Two cheeks, one on each side of a 10 mm thick tongue, carry the rear eye of a small air cylinder on a figure's leg. From the leg's centreline, measured backward, the eye's 4 mm pin lies at 22 mm; the M3 bolts through the tongue lie at −4.5 and 3 mm, and two 2 mm dowels lie at −0.75 mm, 3 mm above and below the pin's level. The cylinder swings between 4° and 30° backward from straight down the leg, and its 15 mm cap begins 6 mm from the pin, so it must pass the cheeks' edges. It pushes with 51 N, shared by the pair. Four cheeks are needed a year, all alike if possible.

A flat outline does the whole job, so the cheek is cut by laser from 3.04 mm 5052-H32 sheet. Only the fits are machined afterwards.

The strip is 10 mm wide. Its lower edge lies 5 mm below the pin's centre, which leaves 1 mm to the cap. A square corner would reach 6.4 mm and foul the cap at 30°, so the lower corner beyond the pin has a 4 mm radius. The other corners have 1 mm.

The cylinder's push twists each cheek with 25.5 N × 22.75 mm = 0.58 N m. The dowels, 6 mm apart, take this as about 97 N each, or 16 MPa on the sheet. One stands in a reamed 2.02 mm hole. The other has a slot 2.03 mm wide and 0.3 mm longer, pointing at the first. It forgives an error in their spacing while its flanks still carry the twist.

The part in build123d (millimetres):

```python
"""Knee cheek."""

from build123d import *

BAR_D = 20  # every limb is turned to this
BAR_R = BAR_D / 2
STRIP = 3.04  # aluminium sheet of the cheeks
CLEAR = {3: 3.4, 4: 4.5, 5: 5.5}  # clearance holes
TIGHT = 0.02
SLIDE_PLAY = 0.03  # added to the width of the second dowel's slot
EYE_D = 4
TANG_SWEEP, EYE_RIM = 12, 4  # radius left free round the pin for the cylinder's eye; the cheek's reach backward beyond the pin, and the radius of its lower corner there
CHEEK_BOLTS = (-4.5, 3)
CHEEK_PIVOT = BAR_R + TANG_SWEEP
CHEEK_W = 10
CHEEK_R = 1
CHEEK_SPAN = (-8.5, CHEEK_PIVOT + EYE_RIM)
CHEEK_DOWEL_D = 2
CHEEK_DOWEL_OFF = 3
CHEEK_SLOT = 0.3  # a cheek's second dowel stands in a slot, this much longer than wide, that points at the first; its flanks take the torque
RIGHT, LEFT = -1, 1
SIDE = {RIGHT: "right", LEFT: "left"}
CUT = Mode.SUBTRACT


def cheek_dowels(bolts):
    """Their places along and across a cheek."""
    return [(sum(bolts) / 2, k * CHEEK_DOWEL_OFF) for k in SIDE]


span = CHEEK_SPAN
width = CHEEK_W
bolts = CHEEK_BOLTS
pivot = CHEEK_PIVOT
pivot_d = EYE_D
relief = EYE_RIM

with BuildPart() as strip:
    with BuildSketch() as outline:
        with Locations((sum(span) / 2, 0)):
            Rectangle(span[1] - span[0], width)
        for corner in ((x, k * width / 2, 0) for x in span for k in SIDE):
            fillet(outline.vertices().sort_by_distance(corner)[0], relief if corner == (span[1], -width / 2, 0) else CHEEK_R)
        with Locations(*((x, 0) for x in bolts)):
            Circle(CLEAR[3] / 2, mode=CUT)
        first, second = cheek_dowels(bolts)
        with Locations(first):
            Circle((CHEEK_DOWEL_D + TIGHT) / 2, mode=CUT)
        with Locations(second):
            SlotCenterToCenter(CHEEK_SLOT, CHEEK_DOWEL_D + SLIDE_PLAY, rotation=90, mode=CUT)
        with Locations((pivot, 0)):
            Circle(pivot_d / 2, mode=CUT)
    extrude(amount=STRIP)

result = strip.part
```
